Above a sweeper's litter bin lies a flat air hood. You design its cover, top and sides; end walls and two cross walls will be cut to suit it.

Datum: the hood floor's top is z = 0, its middle x = 0, and the fan inlet's axis lies at y = 100, rearward positive. Openings in the floor reach out to x = ±254, and from y = 20 to 1,295; the floor ends at y = 1,340. A screen of about 2 kg hangs under the cover on four rubber mounts, 40 mm high with M6 threads, at x = ±147 and y = 895.5 and 1,264.5. The screen's top must lie at z = 107. Its shaker's cable leaves on the left at y = 1,160, z = 123, through a grommet for a 12 mm hole. Roof bows cross at z = 161.

Allow for 3 kPa of suction, dust and wet leaves. 150 a year, as light as is sensible.

Starting from the screen: its top at 107 mm plus 40 mm of rubber puts the cover's inside at 147 mm. With 2 mm sheet the outside is at 149 mm, which leaves 12 mm under the roof bows for washers and screw heads.

One sheet folded twice makes top and both sides, so no seam runs along the hood's upper corners. It is 524 mm wide outside, 6 mm clear of the floor openings on each side, and runs from y = 0 to 1,320. The bends have 2 mm inside radius.

Suction pulls on the top with about 3,000 × 0.52 × 1.32 = 2.1 kN. The cross walls take that down to the floor; between them the flat sheet will bow in a little, which needs checking on the first hood. 5052-H32 folds and welds well and resists wet leaves without paint. The laser also cuts four 8 mm holes for the mounts' screws and the 12 mm cable hole.

The model, in build123d:

```python
"""Hood cover, where it sits on the sweeper: the brief's y = 0 and z = 0 lie here at y = 380 and z = 1336; left is +x."""

from build123d import *

SKIN = 2
HEADER_Z = 1288
HOOD_Y, HOOD_HALF, HOOD_FLOOR, HOOD_TOP, FLOOR_T = (380, 1700), 262, HEADER_Z + 45, 1485, 3
BOBBIN, BOBBIN_SPAN, SCREEN_SHAKER_Y = (25, 40, 11), (294, 369), 1435  # the screen's rubber mounts: diameter, height, depth of the threads
BIN_Y = 1460
DOWN = (0, 0, -1)
RIGHT = (-1, 0, 0)
ON_BASE = (Align.CENTER, Align.CENTER, Align.MIN)


def corners(dx, dy):
    return [(sx * dx / 2, sy * dy / 2) for sx in (1, -1) for sy in (1, -1)]


def facing(at, z_way, x_way=None):
    return Plane(origin=at, x_dir=x_way, z_dir=z_way).location


def hole(at, way, d, depth):
    """Drills the piece that is being built."""
    with Locations(facing(at, way)):
        Cylinder(d / 2, depth, align=ON_BASE, mode=Mode.SUBTRACT)


def outline(points, plane=Plane.XY):
    """A face through points (u, v) or (u, v, corner radius)."""
    flat = [p[:2] for p in points]
    clockwise = sum(a[0] * b[1] - a[1] * b[0] for a, b in zip(flat, flat[1:] + flat[:1])) < 0
    with BuildSketch(plane) as sketch:
        Polygon(*(flat[::-1] if clockwise else flat), align=None)
        for u, v, *radius in points:
            if radius and radius[0]:
                fillet(sketch.vertices().sort_by_distance((u, v, 0))[0], radius[0])
    return sketch.sketch


def folded(points, thickness, plane=Plane.XY):
    """Section of a sheet that lies to the left of points; a third number is that bend's inside radius, else one thickness."""
    ways = [(Vector(*b[:2]) - Vector(*a[:2])).normalized() for a, b in zip(points, points[1:])]
    near, far = [], []
    for p, a, b in zip(points, ways[:1] + ways, ways + ways[-1:]):
        shift = Vector(-a.Y - b.Y, a.X + b.X) * thickness / (1 + a.dot(b))
        inside, turn = p[2] if len(p) > 2 else thickness, a.cross(b).Z
        radii = (0, 0) if abs(turn) < 1e-9 else (inside + thickness, inside) if turn > 0 else (inside, inside + thickness)
        near.append((p[0], p[1], radii[0]))
        far.append((p[0] + shift.X, p[1] + shift.Y, radii[1]))
    return outline(near + far[::-1], plane)


HOOD_LOW = HOOD_FLOOR + FLOOR_T
SCREEN_TOP = HOOD_TOP - SKIN - BOBBIN[1]
BOBBINS, HOOD_WAY = [(x, BIN_Y + y) for x, y in corners(*BOBBIN_SPAN)], (SCREEN_SHAKER_Y + 105, SCREEN_TOP + 16, 12)  # y, z and diameter of the shaker's cable way

with BuildPart() as cover:
    section = folded([(HOOD_HALF, HOOD_LOW), (HOOD_HALF, HOOD_TOP), (-HOOD_HALF, HOOD_TOP), (-HOOD_HALF, HOOD_LOW)], SKIN, Plane.XZ.offset(-HOOD_Y[0]))
    extrude(section, amount=HOOD_Y[0] - HOOD_Y[1])
    hole((HOOD_HALF, *HOOD_WAY[:2]), RIGHT, HOOD_WAY[2], SKIN)
    for x, y in BOBBINS:
        hole((x, y, HOOD_TOP), DOWN, 8, SKIN)

result = cover.part
```
